- Margin of a sewing-cell table round the recess in which a robot arm stands. Fingers and cloth templates slide over it.
- Datum: centre of the recess, z = 0 at the table's underside; the working surface is at z = 22 mm.
- Recess opening: 300 × 400 mm, corners R15.
- The recess floor is a metal plate, 340 × 440 × 12 mm with R15 corners, its underside at z = 0. It carries this piece and is screwed to it from below.
- Screws: six countersunk wood screws 3.5 × 19, heads flush with z = 0, at x = ±162 and y = −170, 0 and 170 mm.
- The margin is 45 mm wide; its outer corners are R15.
- Indoors, lint, wiped down. 4,000 a year.

The piece has to give a smooth, level surface and hide the edge of the metal plate. MDF routes cleanly on every edge, has no grain to split, and takes paint that stands wiping.

It is a 390 × 490 mm frame, 22 mm thick. A rebate 12 mm deep in the underside takes the plate flush and leaves a 10 mm tongue over its margin. The rebate is 340.8 × 440.8 mm, so the plate has 0.4 mm of play on each side. All corners are R15, which a router cutter leaves without handwork.

The screws come 7 mm into the tongue. Their pilot holes are 2.4 mm and stop 3 mm under the working surface, so nothing shows or bulges there. The upper edges have a 1 mm chamfer, since a sharp painted edge chips and catches cloth.

CAD program (CadQuery, mm):

```python
"""Table top. Its window is the wall of the recess. The plate's margin is screwed into a rebate in its underside"""

import cadquery as cq

RECESS = (300, 400, 10)
RECESS_CORNER = 15
PLATE_LAP, PLATE_PLAY, EDGE_BREAK = 20, 0.4, 0.5  # how far the plate reaches under the table top, and its play in the rebate
TABLE = (RECESS[0] + 2 * PLATE_LAP, RECESS[1] + 2 * PLATE_LAP, 12)
TOP_MARGIN = 45
TOP_SCREW, TOP_SCREW_SET, TOP_SCREW_PITCH = (3.5, 19), 12, 170  # No. 6 x 3/4 from below into the table top: size, distance from the recess, and pitch
TABLE_LEVEL = TABLE[2] + RECESS[2]

TOP_SCREWS = [(side * (RECESS[0] / 2 + TOP_SCREW_SET), k * TOP_SCREW_PITCH) for side in (1, -1) for k in (-1, 0, 1)]


def recess_outline(margin=0):
    return (
        cq.Sketch()
        .rect(RECESS[0] + 2 * margin, RECESS[1] + 2 * margin)
        .vertices()
        .fillet(RECESS_CORNER)
    )


window = cq.Workplane("XY").placeSketch(recess_outline()).extrude(TABLE_LEVEL)
rebate = cq.Workplane("XY").placeSketch(recess_outline(PLATE_LAP + PLATE_PLAY)).extrude(TABLE[2])
pilots = (
    cq.Workplane("XY", origin=(0, 0, TABLE[2]))
    .pushPoints(TOP_SCREWS)
    .circle(2.4 / 2)
    .extrude(TOP_SCREW[1] - TABLE[2])
)

top = (
    cq.Workplane("XY")
    .placeSketch(recess_outline(TOP_MARGIN))
    .extrude(TABLE_LEVEL)
    .cut(window)
    .faces(">Z")
    .edges()
    .chamfer(2 * EDGE_BREAK)
    .cut(rebate)
    .cut(pilots)
)

result = top
```
